This cam makes a switch's contacts snap, however slowly its shaft is turned. Datum: the shaft's axis. Angles count from straight back toward the top, with the switch off; closing turns the cam 100° the negative way.
- Shaft: 4 mm square with 0.6 corner radii, one side at 70°.
- A sprung roller, 6 across and 9.4 long, rests on the cam from straight in front. Its axle is 8.5 from the datum at off and may lift to 13, where two springs press with 36 N each.
- Dead centre comes 61° from off.
- The cam drives a 3 mm knee pin on a radius of 8, from 54° at off to -2° at on. In both directions the pin must stay at rest for the first 44°, so that on opening the contacts hold until the springs can throw them.
- Cranks on both sides leave 9.4 between them. A wall stands 12.5 behind the axis. A guide roller, 7.8 across and 6 long, stands out through it: at off its centre is 13.6 straight behind the axis, and it stays there on closing while the knee pin rests.
- 6,000 cycles on one greasing; 40,000 cams a year.

Cam, horns and square hole all have the same outline through the thickness, so a press can form them in one stroke. Sintered steel therefore avoids milling 40,000 profiles a year. The roller bears on the tip with 2 x 36 = 72 N, so the cam needs a hard surface.

The tip reaches a radius of 10, which with the roller's 3 lifts the axle to 13. The two flanks differ because dead centre isn't halfway. Toward off, the roller has 61° in which to fall 4.5, on a flank of radius 6.3. Toward on it has only 39°, and a flatter flank of radius 20 lets it fall 3.8.

Two horns reach to 8.8, past the knee pin's centre. The opening horn can't be longer: on closing, its outer corner swings past the guide roller at a radius of 9.45, and the roller begins at 13.6 - 3.9 = 9.7, which leaves about 0.2. The horns stand so far apart that the pin is left alone for 44°. On opening, dead centre comes after 100 - 61 = 39°, so the springs already drive when the horn strikes.

At 9 thick, the cam clears each crank by 0.2. The square hole is 4.1, to slip over the shaft.

The model, in CadQuery:

```python
"""Snap cam."""

import math
import cadquery as cq

SQUARE = 4
SQUARE_R, SQUARE_PLAY = 0.6, 0.1  # corners of the shaft, and its room in the cam
SNAP_TURN, DEAD_CENTRE = 100, 61  # opening, the cam passes dead centre 5 degrees before its horn meets the toggle
CAM_T, CAM_HUB_R, CAM_PEAK_R, CAM_TIP_R, HORN_R, HORN_W, HORN_ROOT_R = 9, 5, 10, 1, 8.8, 2.6, 0.8
CAM_FLANKS = [(6.3, -21), (20, 52)]  # radius of the flank toward off and toward on, and the angle at which it leaves the tip
PIN_D = 3
CRANK_OFF = 54
CRANK_ON = -2
LEVER_OFF = 70


def polar(radius, angle):
    return radius * math.cos(math.radians(angle)), radius * math.sin(math.radians(angle))


CAM_TIP = cq.Vector(*polar(CAM_PEAK_R - CAM_TIP_R, 180 + DEAD_CENTRE))
CAM_ARCS = [(CAM_TIP + cq.Vector(*polar(radius - CAM_TIP_R, DEAD_CENTRE + angle)), radius) for radius, angle in CAM_FLANKS]


def square_hole(height, size, turn=0):
    return (
        cq.Workplane("XY")
        .box(size, size, height)
        .edges("|Z")
        .fillet(SQUARE_R + (size - SQUARE) / 2)
        .rotate((0, 0, 0), (0, 0, 1), turn)
    )


outline = cq.Sketch()
for (centre, radius), mode in zip(CAM_ARCS, ("a", "i")):
    outline = outline.push([centre]).circle(radius, mode=mode).reset()
outline = outline.vertices().fillet(CAM_TIP_R).reset().circle(CAM_HUB_R).reset()

horn = cq.Sketch().rect(HORN_R, HORN_W).vertices().fillet(HORN_ROOT_R).reset()
for angle, way in ((CRANK_OFF, -1), (CRANK_ON + SNAP_TURN, 1)):  # the opening and the closing horn
    place = cq.Location((0, 0, 0), (0, 0, 1), angle) * cq.Location((HORN_R / 2, way * (PIN_D + HORN_W) / 2, 0))
    outline = outline.push([place]).face(horn).reset()

outline = (
    outline.clean()
    .vertices()
    .filter(lambda v: abs(v.Center().Length - CAM_HUB_R) < 0.01 and v.Center().dot(CAM_TIP) < 0)
    .fillet(HORN_ROOT_R)
    .reset()
)

cam = (
    cq.Workplane("XY")
    .workplane(offset=-CAM_T / 2)
    .placeSketch(outline)
    .extrude(CAM_T)
    .cut(square_hole(CAM_T, SQUARE + SQUARE_PLAY, LEVER_OFF))
)

result = cam
```
